Thick hoses and cables run forward along the top of a welding robot's upper arm. They need a carrier. Take x forward from the elbow axis, y sideways from the arm's centre line.

- **Arm:** a flat pad from x = −275 to −15, 92 mm wide, with M8 threads at x = −250 and −28, y = ±30.
- **Hose clamp:** stands on the carrier at x = −95, with M6 screws at x = −135 and −55, y = ±32. It brings a forward tilting moment of up to 100 Nm.
- **Junction box, 3.5 kg:** hangs below the carrier, centred at x = −515. Its M8 threads are at ±28 along x and y = ±46. A 56 × 70 mm block on its lid must stand up through the carrier.
- **Turning flange:** between x = 314 and 368 a flange turns with the forearm. Its top is 13 mm below the pad's face. No hose may sag onto it.

Spatter falls on everything. 200 a year.

All the interfaces lie in one plane, so a flat plate does the job: S235, 6.35 mm, laser cut and painted. It is 124 mm wide and runs from x = −560 to 480.

The front reaches past the turning flange, so a sagging hose lies on still steel. That end hangs free for 495 mm from the pad. It sags about 0.8 mm under its own weight, against 13 mm of room.

At the rear a window of 64 × 74 mm lets the box's block through, with four 9 mm holes round it. The box bends the plate with about 3.5 × 9.81 × 0.24 = 8 Nm, or 10 MPa.

Four more 9 mm holes fix the plate to the pad. The clamp's four M6 threads are tapped in the plate itself, so the clamp comes off without loosening the rail. Its screws stand 80 mm apart, so 100 Nm pulls 1.25 kN on a pair. The pad takes the push in front. The pulled pair lifts the plate between its fixing screws with about 100 × 115 / 222 = 52 Nm, or 68 MPa.

The part in FreeCAD (millimetres):

```python
"""Hose rail."""

import FreeCAD as App
import Part
from FreeCAD import Vector

CLEAR = {3: 3.4, 4: 4.5, 5: 5.5, 6: 6.6, 8: 9, 10: 11, 12: 13.5, 16: 17.5, 20: 22, 24: 25}


def grid(us, vs):
    return [(u, v) for u in us for v in vs]


def drilled(d, depth, at):
    return [Part.makeCylinder(d / 2, depth + 2, Vector(x, y, -1)) for x, y in at]


def oblong(us, vs, radius, thick, z=0):
    """A rectangular block with round corners."""
    box = Part.makeBox(us[1] - us[0], vs[1] - vs[0], thick, Vector(us[0], vs[0], z))
    upright = [e for e in box.Edges if e.BoundBox.ZLength > thick / 2]
    return box.makeFillet(radius, upright)


def shifted(points, u, v=0):
    return [(a + u, b + v) for a, b in points]


def clamp_screws(bore, long):
    return grid((15 - long / 2, long / 2 - 15), (-bore / 2 - 8, bore / 2 + 8))


PLATE_6 = 6.35
HOSE_CLAMP_BORE, HOSE_CLAMP_LONG = 48, 110
RAIL_X, RAIL_HALF, RAIL_SCREWS, HOSE_CLAMP_X = (-560, 480), 62, grid((-250, -28), (-30, 30)), -95
JUNCTION_X = -515
JUNCTION_SCREWS = grid((-28, 28), (-46, 46))

HOSE_RAIL_TAPS = drilled(6, PLATE_6, shifted(clamp_screws(HOSE_CLAMP_BORE, HOSE_CLAMP_LONG), HOSE_CLAMP_X))

plate = oblong(RAIL_X, (-RAIL_HALF, RAIL_HALF), 12, PLATE_6)
screws = drilled(CLEAR[8], PLATE_6, RAIL_SCREWS + shifted(JUNCTION_SCREWS, JUNCTION_X))
pocket = oblong((JUNCTION_X - 64 / 2, JUNCTION_X + 64 / 2), (-74 / 2, 74 / 2), 8, PLATE_6 + 2, -1)

result = plate.cut([*screws, pocket, *HOSE_RAIL_TAPS])
Part.show(result)
```
